Needed: 400 shafts a year for a drone's outrunner motor, which may stand or hang. The shaft joins the turning bell to two bearings.

Datum: top face of the upper bearing, z toward the propeller.
- Bearings: bore 8, inner rings 11.5 across, at z = −6 to 0 and −21 to −15.
- Below the lower one, a shim of 8.1 mm bore, nominally 0.5 thick, and then an end cap with a 4.3 mm hole, which a screw pulls against the shaft's end.
- Bell: aluminium, bore 10, from z = 0.5 to 6.5.
- Propeller hub: screwed to the bell at z = 6.5. It has a recess 12.1 across and 1.8 deep, and must be centred.
- Loads: 105 N of thrust, toward or away from the bearings. Torque goes from bell to hub directly.
- Spray, up to 6,900 rpm.

The shaft carries thrust and keeps three things in line, so journal, seat and head must be concentric. I turn them, and tap the end, in one chucking from 303 stainless, which cuts well and resists spray.

The 8 mm journal is 21.5 mm long. It ends level with the nominal shim, so the cap seats on the shaft and the shim sets the end play. An M4 thread, 9 mm deep, takes the cap's screw.

The seat is 10.03 mm, a 0.03 mm press in the bell. Its lower shoulder rests on the upper bearing. Above the bell is a 12 mm head, 1.5 mm high. When thrust pulls away from the bearings, the bell bears on this head. When it pushes toward them the press fit holds, and if that slipped, the hub would meet the head after 0.3 mm. The head also centres the hub in its recess.

The part in CadQuery (millimetres):

```python
"""Motor shaft. z points to the propeller, and the brief's datum, the top face of the upper bearing, is at z = 36.5 here."""

from math import radians, tan
import cadquery as cq

PITCH = {2: 0.4, 2.5: 0.45, 3: 0.5, 4: 0.7, 5: 0.8}
EDGE = 0.3  # chamfer on small turned pieces
POINT = tan(radians(31))  # height of a 118 degree drill point over its radius
STEM_TOP = 36.5
BEARING = (8, 19, 6)
BEARINGS_Z = (15.5, STEM_TOP - BEARING[2])
BELL_Z = (34, 43)
SHAFT_SEAT_D, SHAFT_HEAD_D, SHAFT_HEAD_H, SHAFT_THREAD = 10, 12, 1.5, 9
SHIM = (8.1, 11, 0.5)
SHAFT_END = BEARINGS_Z[0] - SHIM[2]


def spun(profile):
    """The solid that a profile of (radius, height) makes about z."""
    return cq.Workplane("XZ").polyline(profile).close().revolve(360, (0, 0, 0), (0, 1, 0))


def core_depth(d, depth):
    """How deep the core hole of a blind thread is drilled."""
    return depth + 3 * PITCH[d]


def tapped(d, depth):
    """A blind thread down from the origin, over its core hole."""
    r, floor = (d - PITCH[d]) / 2, -core_depth(d, depth)
    return spun([(0, 0), (d / 2, 0), (d / 2, -depth), (r, -depth), (r, floor), (0, floor - POINT * r)])


def motor_shaft_profile():
    r, seat, head, top = BEARING[0] / 2, (SHAFT_SEAT_D + 0.03) / 2, SHAFT_HEAD_D / 2, BELL_Z[1] + SHAFT_HEAD_H
    return [(0, SHAFT_END), (r - EDGE, SHAFT_END), (r, SHAFT_END + EDGE), (r, STEM_TOP),
            (seat - 0.3, STEM_TOP), (seat, STEM_TOP + 0.3), (seat, BELL_Z[1]), (head, BELL_Z[1]), (head, top - 0.4), (head - 0.4, top), (0, top)]


thread = tapped(4, SHAFT_THREAD).rotate((0, 0, 0), (1, 0, 0), 180).translate((0, 0, SHAFT_END))

result = spun(motor_shaft_profile()).cut(thread)
```
